- Grips the upright sensor mast of an office robot. One sits on a deck, a second 240 mm above it on two brackets.
- Datum: mast axis at the clamp's foot.
- Mast: aluminium tube, 90 mm outside, 2 mm wall, slid in from above.
- Four M6 screws come up from below through 4 mm steel, on 120 mm across by 60 mm front to rear.
- The lower clamp stands between uprights 164 mm apart.
- At the upper one the mast has a 6.2 mm hole in its left side, 7.5 mm above the foot. It must keep the mast from turning, since the sensor's heading depends on it.
- Load: 420 N to front or rear.
- 24 a year.

The clamp should hold the tube all round without denting its 2 mm wall, so I use a split ring. It is milled from 6061-T6, 15 mm thick, and one part serves both places.

The bore is 90.25 mm, with a 1 mm lead-in on top so the tube slides in. A 4 mm slit runs out through a lug, where one M6 screw draws the halves together. Opposite the slit the wall is only 6.9 mm, and it bends there. The rest is 140 x 104 mm, which carries the four tapped holes well clear of the bore and fits between the uprights.

Friction alone shouldn't hold a heading. A radial M6 hole at mid-thickness lets a screw reach through the mast's wall. Its outer 13 mm are opened to 6.6 mm, which leaves about 12 mm of thread next to the bore.

CAD program (FreeCAD, mm):

```python
"""Mast clamp."""

import FreeCAD as App
import Part
from FreeCAD import Vector

SIDES = (-1, 1)
CLEAR = {3: 3.4, 4: 4.5, 5: 5.5, 6: 6.6, 8: 9}  # clearance holes, ISO 273 medium
WHEEL_D = 150
AXLE_Z = WHEEL_D / 2
MAST_D = 90
CLAMP_W = 140
CLAMP_L = 104
CLAMP_T = 15
CLAMP_CORNER = 12
CLAMP_LUG = (44, 76)
CLAMP_ROOT = 8
CLAMP_SLIT = 4
CLAMP_PINCH_Y = 66
CLAMP_BORE = MAST_D + 0.25
CLAMP_LEAD_IN = 1
CLAMP_BOLTS = (120, 60)
CLOCK_RELIEF = 13


def across(side, x, y=0, z=AXLE_Z):
    """A place on a cross axis: z points outward on that side."""
    return App.Placement(Vector(side * x, y, z), App.Rotation(Vector(0, 1, 0), side * 90))


def grid(w, h):
    return [App.Placement(Vector(x * w / 2, y * h / 2, 0), App.Rotation()) for x in SIDES for y in SIDES]


def drill(shape, d, places, deep):
    """Holes that reach so far to both sides of each place."""
    for place in places:
        hole = Part.makeCylinder(d / 2, 2 * deep, Vector(0, 0, -deep))
        shape = shape.cut(hole.transformed(place.toMatrix()))
    return shape


CLOCK_PLACE = across(-1, CLAMP_W / 2, 0, CLAMP_T / 2)


def upright_edges(shape, x, y):
    """The upright edges at (+-x, y)."""
    return [
        e for e in shape.Edges
        if e.BoundBox.ZLength > CLAMP_T / 2
        and abs(abs(e.CenterOfMass.x) - x) < 0.01
        and abs(e.CenterOfMass.y - y) < 0.01
    ]


def clamp_blank():
    plate = Part.makeBox(CLAMP_W, CLAMP_L, CLAMP_T, Vector(-CLAMP_W / 2, -CLAMP_L / 2, 0))
    lug = Part.makeBox(*CLAMP_LUG, CLAMP_T, Vector(-CLAMP_LUG[0] / 2, 0, 0))
    blank = plate.fuse(lug).removeSplitter()
    for s in SIDES:
        blank = blank.makeFillet(CLAMP_CORNER, upright_edges(blank, CLAMP_W / 2, s * CLAMP_L / 2))
    blank = blank.makeFillet(4, upright_edges(blank, CLAMP_LUG[0] / 2, CLAMP_LUG[1]))
    return blank.makeFillet(CLAMP_ROOT, upright_edges(blank, CLAMP_LUG[0] / 2, CLAMP_L / 2))


pinch = [across(s, CLAMP_LUG[0] / 2, CLAMP_PINCH_Y, CLAMP_T / 2) for s in SIDES]
clamp = clamp_blank()
top = Vector(0, 0, CLAMP_T)
down = Vector(0, 0, -1)
clamp = clamp.cut(Part.makeCylinder(CLAMP_BORE / 2, 2 * CLAMP_T, top, down))
clamp = clamp.cut(
    Part.makeCone(CLAMP_BORE / 2 + CLAMP_LEAD_IN, CLAMP_BORE / 2 - CLAMP_LEAD_IN, 2 * CLAMP_LEAD_IN, top, down)
)
clamp = clamp.cut(Part.makeBox(CLAMP_SLIT, 2 * CLAMP_L, CLAMP_T, Vector(-CLAMP_SLIT / 2, 0, 0)))
clamp = drill(clamp, 6, grid(*CLAMP_BOLTS), CLAMP_T + 1)
clamp = drill(clamp, 6, pinch[:1], CLAMP_LUG[0] / 2)
clamp = drill(clamp, CLEAR[6], pinch[1:], CLAMP_LUG[0] / 2)
clamp = drill(clamp, 6, [CLOCK_PLACE], CLAMP_W / 2)
clamp = drill(clamp, CLEAR[6], [CLOCK_PLACE], CLOCK_RELIEF)

result = clamp
Part.show(result)
```
